A copper cladding nozzle has a ring-shaped water channel, open at its rear face. This part closes the channel and is also what four setting screws push on to centre the nozzle.

Datum: the nozzle's rear face.
- Channel: 32 to 38 mm diameter. Round it is a recess of 44.1 mm, 1.5 mm deep; the nozzle's own mouth is 26 mm.
- Behind lies a holder with a 47 mm bore, 13 mm deep. None to six 1 mm shims go between holder and nozzle.
- The M4 setting screws point inward, 4.2 mm below the holder's face.
- The nozzle shifts by up to 1.2 mm each way.
- A laser beam up to 21.2 mm wide passes through.
- Water at up to 5 bar; the joint must stay tight when hot.
- 60 a year.

Brazing keeps the water in without a seal that heat could spoil. Copper on copper expands alike, so the joint is not strained. The part is a plain ring, turned from bar.

It is 44 mm outside and 26 mm inside, which leaves a brazed land of at least 2.6 mm, inside the edge chamfers, on each side of the channel. At 5 bar the water pushes with 330 mm² x 0.5 = 165 N on about 585 mm² of braze, or 0.28 MPa.

The ring is 14 mm long: 1.5 mm in the recess and 12.5 mm behind the nozzle. Without shims it stops 0.5 mm short of the holder's floor. With six it still reaches 6.5 mm in, past the setting screws, whose far side is at 6.2 mm.

Its outside leaves 1.5 mm to the holder's bore, more than the 1.2 mm shift. The beam clears the inside by 2.4 mm when centred and by 1.2 mm at full shift.

The part in CadQuery (millimetres):

```python
"""Jacket lid."""

import cadquery as cq

CENTRING_SEAT, CENTRING_D = (47, 13), 44  # four screws shift the nozzle by 1.2 each way, until the powder meets the beam
NOZZLE_MOUTH = 26
JACKET_SEAT = (CENTRING_D + 0.1, 1.5)

bottom = 0.5 - CENTRING_SEAT[1]

lid = (
    cq.Workplane("XY", origin=(0, 0, bottom))
    .circle(CENTRING_D / 2)
    .circle(NOZZLE_MOUTH / 2)
    .extrude(JACKET_SEAT[1] - bottom)
    .faces("|Z")
    .edges()
    .chamfer(0.3)  # lead-in chamfer
)

result = lid
```
